- Gives a robot's fin its grip on a dry, smooth floor, so that the body can swing round the planted tip.
- The fin's end is a plastic strip 8 mm wide and 6 mm thick, rounded at 3 mm radius.
- The planted tip carries 2.8 N and must not slip under a 0.7 N pull.
- While it is down, the fin's end leans between 20° outward and 10° inward from upright.
- With the fin raised level, the bare end is 6 mm above the floor; at least 5 mm must remain.
- Six a year.

Bare plastic would slide, so the tip gets natural rubber. At a friction of 0.8, which I still have to test, 2.8 N of load holds 2.2 N, three times the pull.

The contact point moves round the end as the fin leans. A pad on one spot would miss it, so I wrap a strip round the whole half-round and 1.5 mm up each flat, then glue it. Sheet 0.5 mm thick bends easily to the 3 mm radius and leaves 5.5 mm under the level fin. The strip is laser cut, 8 mm wide to match the fin and about 13 mm long before wrapping.

The part in CadQuery (millimetres):

```python
"""Tip cap. A strip of rubber wrapped round the end of a fin."""

import cadquery as cq

BAR_WIDTH = 8
BAR_THICK = 6
CAP_THICK, CAP_LAP = 0.5, 1.5

outer = BAR_THICK / 2 + CAP_THICK
cap = (
    cq.Workplane("XZ")
    .moveTo(-CAP_LAP, 0)
    .lineTo(0, 0)
    .threePointArc((outer, outer), (0, 2 * outer))
    .lineTo(-CAP_LAP, 2 * outer)
    .lineTo(-CAP_LAP, 2 * outer - CAP_THICK)
    .lineTo(0, 2 * outer - CAP_THICK)
    .threePointArc((BAR_THICK / 2, outer), (0, CAP_THICK))
    .lineTo(-CAP_LAP, CAP_THICK)
    .close()
    .extrude(BAR_WIDTH / 2, both=True)
)

result = cap
```
